An oven door is drawn shut by a hand latch whose slotted arm hooks over this fixed pin on the cabinet's right side, 13.5 mm behind the cabinet's front and 33.5 mm behind the latch's pivot. Measured outward from the cabinet's side, the arm lies between 1.6 and 6.6 mm; its slot is 8 mm wide at the blind end and slides along the pin at each closing, and it must not slip off sideways. Behind the side, 2.4 mm of sheet with a 6.6 mm hole covers an 8 mm steel block tapped M6. The door's springs pull with 80 N toward the front, and a hand that forces the grip with 150 N, 59 mm from the pivot, adds 150 x 59/33.5 = 264 N downward; 600 a year, for use indoors.

This pin takes a sliding arm and a hard push, so it is bare 303 stainless: it turns well and has no plating to wear through. It is turned from 11 mm hexagon bar, and the bar's own flats form the head, so nothing is milled.

The neck is 8 mm across, to fill the slot's end. A collar 1 mm high seats on the cabinet round the 6.6 mm hole and stays 0.6 mm below the arm. The head starts at 9 mm, 2.4 mm above the arm, and overhangs the neck by 1.5 mm at its flats, which keeps the arm on and gives a spanner its hold.

The M6 thread reaches 9 mm in, 6.6 mm of it within the block. It ends in a 4.6 mm groove, the weakest section. The two loads together make 276 N, 6.1 mm from the groove's inner end. Even without the collar's support that gives 276 x 6.1/(π x 4.6³/32) = 176 MPa, below the steel's yield of about 190.

The part in OpenSCAD (millimetres):

```openscad
// Latch keeper.

$fn = 96;
eps = 0.01;

THREAD_D = 6;
PITCH = 1;
RELIEF = 2;  // width of the groove in which a turned thread ends
CHAMFER = 0.7;
KEEPER_D = 8;
KEEPER_FLATS = 11;
KEEPER_THREAD = 9;
KEEPER_COLLAR = 1;
KEEPER_NECK = 9;
KEEPER_TOP = 12;

module rod(d, z0, z1) {
    translate([0, 0, z0])
        cylinder(d = d, h = z1 - z0);
}

// A solid of revolution about z through [diameter, z] corners.
module turned(profile) {
    rotate_extrude()
        polygon([for (p = profile) [p[0] / 2, p[1]]]);
}

// The groove from z upward in which an outside thread ends.
module relief(d, pitch, z) {
    difference() {
        rod(d + 1, z, z + RELIEF + eps);
        rod(relief_d(d, pitch), z - eps, z + RELIEF + 2 * eps);
    }
}

function relief_d(d, pitch) = round(10 * (d - 1.4 * pitch)) / 10;

// A hexagon with its corners chamfered at the upper face.
module hexagon(flats, z0, z1) {
    cone = 0.065 * flats;
    intersection() {
        translate([0, 0, z0])
            linear_extrude(z1 - z0)
                circle(r = flats / 2 / cos(30), $fn = 6);
        turned([
            [0, z0],
            [1.18 * flats, z0],
            [1.18 * flats, z1 - cone],
            [0.96 * flats, z1],
            [0, z1]
        ]);
    }
}

module keeper() {
    difference() {
        turned([
            [0, -KEEPER_THREAD],
            [THREAD_D - 2 * CHAMFER, -KEEPER_THREAD],
            [THREAD_D, -KEEPER_THREAD + CHAMFER],
            [THREAD_D, 0],
            [0, 0]
        ]);
        relief(THREAD_D, PITCH, -RELIEF);
    }
    rod(KEEPER_FLATS - 0.5, 0, KEEPER_COLLAR);
    rod(KEEPER_D, 0, KEEPER_NECK);
    hexagon(KEEPER_FLATS, KEEPER_NECK, KEEPER_TOP);
}

keeper();
```
